This part cools the lower half of a vacuum pump's bulged steel body, where hot oil vapour condenses. Heights are from the body's lower end.

- Body outside: radius 79.5 mm up to 9 up, then two tangent arcs of 135 radius out to 108 at 130 up, then almost straight to 141. The part goes on from below and takes heat from the wall along its length.
- Lower joint: at height 0, 3.6° clockwise of the side outlet seen from above. Upper joint: 141 up, 90° anticlockwise of the outlet. Each is a level sleeve, 12 outside and 10.4 bore, covering 5 of this part.
- A flat copper plate, 34 high, carries a thermal switch. It is fixed to this part, 104 up, on the upper joint's side of the body.
- A flange edge stands 127 from the axis, between 108 and 120 up.
- Water: 5 L/min at 3 bar, losing at most 0.5 bar here.
- 400 a year.

Heat has to pass from the steel wall into the water, so the coil is copper tube, 10 x 1, brazed to the body. Annealed tube can be wound to a changing radius. Each quarter turn has its own radius, so the coil follows the swelling body with a gap of about 0.1 mm for the braze.

It makes about 5¾ turns at 24.5 pitch. Two turns then fit behind the 34 mm switch plate. Beside the flange edge, the coil reaches about 118 from the axis and clears it by about 9.

Both ends run level for 6° of turn, at least 8.9 mm, so they enter the 5 mm of sleeve without a slope. There the tube also stands 1.2 further off the wall, because the sleeve is 1 mm larger in radius than the tube. It comes back to the wall over half a turn, so about one turn in all has a gap wider than 0.1 mm, up to 1.3 at the sleeves. Braze is not drawn into so wide a gap, and has to be laid there as a fillet.

The tube is about 3.6 m long. In its 8 mm bore, water runs at 1.66 m/s and loses 0.029 × 3.6 / 0.008 × ½ × 1,000 × 1.66² = 18 kPa, or 0.18 bar.

CAD program (CadQuery, mm):

```python
"""Lower coil. The part's z = 0 is the body's lower end; bulge_r and names that end in _Z count heights from 175 below it."""

import cadquery as cq
from math import acos, cos, radians, sin, sqrt, tau

BOILER_D = 159
BULGE_D = 216
BULGE_Z = 305
WAIST_R = 135
SHOULDER_R = 385
WAIST_ANGLE = acos(1 - (BULGE_D - BOILER_D) / (4 * WAIST_R))
WAIST_Z = BULGE_Z - 2 * WAIST_R * sin(WAIST_ANGLE)
SOLDER_GAP = 0.1
TUBE_D = 10
TUBE_WALL = 1
TUBE_OFF = TUBE_D / 2 + SOLDER_GAP
COIL_Z = 175
COIL_PITCH = 24.5
COIL_TURNS = 10
SLEEVE_LIFT = 1.2
JOINT_QUARTER, JOINT_LEVEL, JOINT_TURN = 23, 6, 3.6  # the body coil is two lengths, joined at the back


def bulge_r(z, off):
    """Radius, at height z, of the surface that lies off outside the bulge."""
    if z >= BULGE_Z:
        return BULGE_D / 2 - SHOULDER_R + sqrt((SHOULDER_R + off) ** 2 - (z - BULGE_Z) ** 2)
    if BULGE_Z - z < (WAIST_R + off) * sin(WAIST_ANGLE):
        return BULGE_D / 2 - WAIST_R + sqrt((WAIST_R + off) ** 2 - (z - BULGE_Z) ** 2)
    return BOILER_D / 2 + WAIST_R - sqrt((WAIST_R - off) ** 2 - max(z - WAIST_Z, 0) ** 2)


def quarter(radius, less=0):
    """A quarter turn of the body coil, less what runs level."""
    return 90 - less, radius, -COIL_PITCH * 90 / (90 - less)


def quarter_radii(reach):
    """Radii of the quarter turns that end at each distance from the axis."""
    radii, now, past = [], reach[0], 0
    for wanted in reach[1:]:
        radii.append(round(wanted - past, 2))
        now, past = past + radii[-1], radii[-1] - now
    return radii


def stations(start, heading, toward, bends):
    """Points and tangents along a tube. The pitch changes smoothly over the first and last 2 mm of each bend."""
    at = start
    yield at, heading
    for size, radius, pitch in bends:
        angle = radians(size)
        centre, rise = at + toward * radius, heading.cross(toward) * (pitch / tau)
        for a in (2 / radius, angle - 2 / radius, angle):
            ahead, inward = heading * cos(a) + toward * sin(a), toward * cos(a) - heading * sin(a)
            at = centre - inward * radius + rise * a
            if a < angle:
                yield at, (ahead * radius + rise).normalized()
        heading, toward = ahead, inward
    yield at, heading


def tube_path(tube):
    """Two tangent arcs from each station to the next."""
    edges = []
    points = list(stations(*tube))
    for (p, s), (q, t) in zip(points, points[1:]):
        chord = q - p
        along = chord.dot(s + t)
        arm = chord.Length ** 2 / (along + sqrt(along ** 2 + 2 * (1 - s.dot(t)) * chord.Length ** 2))
        middle = (p + q + (s - t) * arm) * 0.5
        edges += [cq.Edge.makeTangentArc(p, s, middle), cq.Edge.makeTangentArc(middle, chord - (s + t) * arm, q)]
    return cq.Wire.assembleEdges(edges)


COIL_REACH = [bulge_r(COIL_Z + k * COIL_PITCH / 4, TUBE_OFF) + SLEEVE_LIFT * max(0, 1 - k / 2, 1 - abs(k - JOINT_QUARTER) / 2)
              for k in range(4 * COIL_TURNS + 1)]  # the tube stands off the wall and runs level at each sleeve
COIL_RADII = quarter_radii(COIL_REACH)
COIL_OUT = cq.Vector(cos(radians(JOINT_TURN)), -sin(radians(JOINT_TURN)), 0)
COIL_START = COIL_OUT * COIL_RADII[0] + cq.Vector(COIL_REACH[0] - COIL_RADII[0], 0, 0)
COIL_HEADING = cq.Vector(COIL_OUT.y, -COIL_OUT.x, 0)
LOWER_COIL = (COIL_START, COIL_HEADING, COIL_OUT * -1, [
    (JOINT_LEVEL, COIL_RADII[0], 0), quarter(COIL_RADII[0], JOINT_LEVEL + JOINT_TURN), *map(quarter, COIL_RADII[1:JOINT_QUARTER - 1]),
    quarter(COIL_RADII[JOINT_QUARTER - 1], JOINT_LEVEL), (JOINT_LEVEL, COIL_RADII[JOINT_QUARTER - 1], 0)])

result = (
    cq.Workplane(cq.Plane(origin=COIL_START, normal=COIL_HEADING))
    .circle(TUBE_D / 2)
    .circle(TUBE_D / 2 - TUBE_WALL)
    .sweep(tube_path(LOWER_COIL), transition="transformed")
)
```
